The floor of a living-room media cabinet (2,000 a year, heated rooms) carries four 18 mm panels, any pressing down with up to 700 N, and its front follows theirs. Across from the centre line and forward from the front face of a 6 mm back, which overlaps it by 13 mm, they stand at ±434.5 (436 deep, 8 mm dowel bores at 48, 224, 412) and ±879.5 (355 deep, bores at 48, 176, 332); 2 mm strips finish its ends flush with the outer panels. Screws enter from the base frame, 14 mm deep, at (0, ±288; 424), (±508, ±764; 343), (±419.5; 122, 314), (±864.5; 119.5, 247.5), (±240, ±720; 24), from a leg pad at (±32; 133, 197), from door stops above at (±66, ±98; 407), (±511, ±543; 326), and from the back at 0, ±160, ±320, ±497, ±657, ±817.

Four panels of two depths need a floor that steps in plan and keeps its size. I choose 18 mm plywood: solid timber this deep would swell by several millimetres and strain the joints. Under 700 N, a panel 355 mm deep presses with only 700/(18 × 355) = 0.11 MPa.

The board is 1,773 mm wide, which leaves room for the end strips, and steps forward over the middle 887 mm. It is routed, so the step's inside corners have a 6 mm radius.

A rebate 6 mm deep and 13 mm high takes the back and leaves a 5 mm lip that hides its lower edge. Dowel holes go 13 mm into the upper face, leaving 5 mm beneath. Two countersunk 4 × 50 mm screws per panel come up from below and bite 32 mm, pulling the joint tight while the glue sets. All other screws get pilot holes, drilled from both faces, with the rear edge bored in a jig.

CAD program (FreeCAD, mm):

```python
"""Bottom."""

import FreeCAD as App
import Part
from FreeCAD import Vector


def row(number, pitch):
    return [pitch * (k - (number - 1) / 2) for k in range(number)]


DOOR_W, GAP = 421, 3
DOOR_T = 20
SYSTEM = 32
STRIKE_X = 130
STOP_W = 24
STOP_H = 12
STOP_PLAY = 1
DOWEL_D = 8
DOWEL_IN_FACE = 12
BACKING_L, BACKING_PILOT = 25, 2.1
SHORT_L, SHORT_PILOT = 30, 2.8
LONG_D, LONG_PILOT = 4, 2.8
SCREW_PLAY = 0.25
BITE = 14
BOARD = 18
WING_DEPTH = 355
CENTRE_DEPTH = 436
NOSE = 12
DOOR_SETBACK = 8
CORNER_R, LIPPING = 6, 2  # routed inside corners, strips on the boards' ends
BACK_T = 6
BACK_LAP = 13
BACK_PITCH = 160
WING_W, CENTRE_W = DOOR_W + 2 * GAP, 2 * DOOR_W + 3 * GAP
WING_DOWEL_Y, WING_SCREW_Y = (-48, -176, -332), (-80, -300)
CENTRE_DOWEL_Y, CENTRE_SCREW_Y = (-48, -224, -412), (-80, -340)
CENTRE_CATCH_X = (DOOR_W + GAP) / 2 - STRIKE_X
STEP_X = CENTRE_W / 2 + BOARD
HALF_W = STEP_X + WING_W + BOARD
PARTITION_X, WING_X, END_X = STEP_X - BOARD / 2, STEP_X + WING_W / 2, HALF_W - BOARD / 2
DOOR_BACK = DOOR_SETBACK + DOOR_T - NOSE  # behind the panels' front edges
LEG = 48
SUPPORT_Y = -165
APRON_T = 24
PAD_PITCH = 64
INNER_X, OUTER_X, REVEAL = STEP_X - LEG / 2, HALF_W - LEG / 2, (LEG - APRON_T) / 2
CENTRE_Y, WING_Y, REAR_Y = LEG / 2 - NOSE - CENTRE_DEPTH, LEG / 2 - NOSE - WING_DEPTH, -LEG / 2
SIDES = (-1, 1)

CENTRE_APRON = [(x, CENTRE_Y) for x in row(3, 288)]
WING_APRON = [(s * (INNER_X + OUTER_X - REVEAL) / 2 + x, WING_Y) for s in SIDES for x in row(2, 256)]
CROSS_RAIL = [(s * INNER_X, (REAR_Y + CENTRE_Y + REVEAL) / 2 + y) for s in SIDES for y in row(2, 192)]
END_APRON = [(s * OUTER_X, (REAR_Y + WING_Y) / 2 + y) for s in SIDES for y in row(2, 128)]
REAR_APRON = [(x, REAR_Y) for x in row(4, 480)]
BASE_SCREWS = CENTRE_APRON + WING_APRON + CROSS_RAIL + END_APRON + REAR_APRON

PANEL_DOWELS = [(s * x, y) for s in SIDES
                for x, dowel_y in ((PARTITION_X, CENTRE_DOWEL_Y), (END_X, WING_DOWEL_Y)) for y in dowel_y]
PANEL_SCREWS = [(s * x, y) for s in SIDES
                for x, screw_y in ((PARTITION_X, CENTRE_SCREW_Y), (END_X, WING_SCREW_Y)) for y in screw_y]
BACK_ROW = [x + along for x, number in ((-WING_X, 3), (0, 5), (WING_X, 3)) for along in row(number, BACK_PITCH)]
STOPS = [(s * x, DOOR_BACK + STOP_PLAY + STOP_W / 2 - depth) for s in SIDES
         for x, depth in ((WING_X - STRIKE_X, WING_DEPTH), (CENTRE_CATCH_X, CENTRE_DEPTH))]
STOP_SCREWS = [(x + along, y) for x, y in STOPS for along in row(2, SYSTEM)]

UP, DOWN, FORWARD = Vector(0, 0, 1), Vector(0, 0, -1), Vector(0, -1, 0)


def stepped_board():
    wings = Part.makeBox(2 * (HALF_W - LIPPING), WING_DEPTH + BACK_T, BOARD,
                         Vector(LIPPING - HALF_W, -WING_DEPTH, 0))
    centre = Part.makeBox(2 * STEP_X, CENTRE_DEPTH + BACK_T, BOARD,
                          Vector(-STEP_X, -CENTRE_DEPTH, 0))
    board = wings.fuse(centre).removeSplitter()
    inside_corners = App.BoundBox(-STEP_X - 1, -WING_DEPTH - 1, 0, STEP_X + 1, -WING_DEPTH + 1, BOARD)
    return board.makeFillet(CORNER_R, [e for e in board.Edges if inside_corners.isInside(e.CenterOfMass)])


def holes(points, diameter, depth, direction):
    return [Part.makeCylinder(diameter / 2, depth, Vector(*point), direction) for point in points]


# rebate for the back
rebate = Part.makeBox(2 * HALF_W, BACK_T, BACK_LAP, Vector(-HALF_W, 0, BOARD - BACK_LAP))
bottom = stepped_board().cut(rebate)

# from above: panel dowels and door stops
drilled = holes([(x, y, BOARD) for x, y in PANEL_DOWELS], DOWEL_D, DOWEL_IN_FACE + 1, DOWN)
drilled += holes([(x, y, BOARD) for x, y in STOP_SCREWS], BACKING_PILOT, BACKING_L + 1 - STOP_H, DOWN)

# from below: panel screws, base and support pad
drilled += holes([(x, y, -SCREW_PLAY) for x, y in PANEL_SCREWS],
                 LONG_D + 2 * SCREW_PLAY, BOARD + 2 * SCREW_PLAY, UP)
head_r = LONG_D + SCREW_PLAY
drilled += [Part.makeCone(head_r, 0, head_r, Vector(x, y, -SCREW_PLAY)) for x, y in PANEL_SCREWS]
drilled += holes([(x, y, 0) for x, y in BASE_SCREWS], LONG_PILOT, BITE + 1, UP)
drilled += holes([(x, SUPPORT_Y + y, 0) for x in row(2, PAD_PITCH) for y in row(2, PAD_PITCH)],
                 SHORT_PILOT, SHORT_L + 1 - BOARD, UP)

# from behind: screws of the back, in the rebate
drilled += holes([(x, 0, BOARD - BACK_LAP / 2) for x in BACK_ROW],
                 BACKING_PILOT, BACKING_L + 1 - BACK_T, FORWARD)

result = bottom.cut(drilled)
Part.show(result)
```
